A sun finder throws a spot of sunlight through a pinhole onto a four-part light cell. Wanted: the tube that holds pinhole and window in front of the cell. Datum: the top face of the foot that carries it, distances upward in mm.

- Foot: M18 × 1 thread, 7 deep, with 2 of free depth below it. Round it, a recess 22 across and 1.2 deep holds an O-ring of 1.5 cord, to be squeezed by this part.
- Cell's case: 12.4 across, top at −6.
- A pointing error of 0.05° must move the spot by at least 0.07.
- The whole spot must still reach the cell's level with the sun 3° off the axis.
- Pinhole: foil disc 20 across, 0.3 thick, hole 2. Window: 20 across, 2 thick, outside the foil.
- A clamp-on sunshade, bore 25, needs a seat square to the axis and at least 10 of tube to grip.
- Rain and sun; 30 a year.

The spot's movement sets the length: 0.07/tan 0.05° asks for 80 mm. I put the pinhole 78.7 mm above the foot's face, 84.7 mm from the cell's case, which gives 0.074 mm.

The bore follows from the 3°. Over that distance the spot wanders 4.4 mm, and its own radius is about 1.4 mm, so a 13 mm bore leaves it room. The cell's case stands 1 mm into the tube's end, and the bore clears it by 0.3 mm all round.

Everything is round, so the tube is turned from 6061-T6 and drilled through. The M18 × 1 end is 7 mm long with a relief behind the thread, so that the 25 mm shoulder lands flat on the foot and squeezes the O-ring from 1.5 to 1.2 mm.

At the top, a seat 20.2 mm across and 2.3 mm deep takes foil and window flush, glued in. A flange 36 mm across is the sunshade's seat; above it, 12 mm of the 25 mm outside is left for the clamp. The bare alloy stands the weather.

CAD program (FreeCAD, mm):

```python
"""Sun tube, z upward; the foot's top face, the brief's datum, is at z = 103."""

import math
import FreeCAD as App
import Part
from FreeCAD import Vector

WINDOW_D = 20
WINDOW_T = 2
FOIL_T = 0.3
SUN_HOOD = (25, 30, 36)
SUN_R = 18
SUN_FOOT_TOP = 103
SUN_M = 18
SUN_FLANGE = (168, 172)
SUN_TOP = 184
SUN_BORE = 13


def chamfered(points):
    """The corners (r, z) of a turned section; a third number is a chamfer there."""
    out = []
    for before, p, after in zip([points[-1], *points], points, [*points[1:], points[0]]):
        ends = (before, after) if len(p) > 2 else ()
        out += [tuple(p[i] + (q[i] - p[i]) * p[2] / math.dist(p[:2], q[:2]) for i in (0, 1)) for q in ends] or [p]
    return out


def section(points):
    corners = [Vector(r, 0, z) for r, z in chamfered(points)]
    return Part.Face(Part.makePolygon(corners + corners[:1]))


SUN_THREAD_Z = SUN_FOOT_TOP - 7
PINHOLE_Z = SUN_TOP - WINDOW_T - FOIL_T
SUN_TUBE_SECTION = [(SUN_BORE / 2, SUN_THREAD_Z), (SUN_M / 2, SUN_THREAD_Z, 0.7), (SUN_M / 2, SUN_FOOT_TOP - 2), (SUN_M / 2 - 0.8, SUN_FOOT_TOP - 2),
                    (SUN_M / 2 - 0.8, SUN_FOOT_TOP),
                    (SUN_HOOD[0] / 2, SUN_FOOT_TOP, 0.3), (SUN_HOOD[0] / 2, SUN_FLANGE[0]), (SUN_R, SUN_FLANGE[0], 0.5), (SUN_R, SUN_FLANGE[1], 0.5),
                    (SUN_HOOD[0] / 2, SUN_FLANGE[1]),
                    (SUN_HOOD[0] / 2, SUN_TOP, 0.4), (WINDOW_D / 2 + 0.1, SUN_TOP), (WINDOW_D / 2 + 0.1, PINHOLE_Z), (SUN_BORE / 2, PINHOLE_Z)]

tube = section(SUN_TUBE_SECTION).revolve(Vector(0, 0, 0), Vector(0, 0, 1), 360)

result = tube
Part.show(result)
```
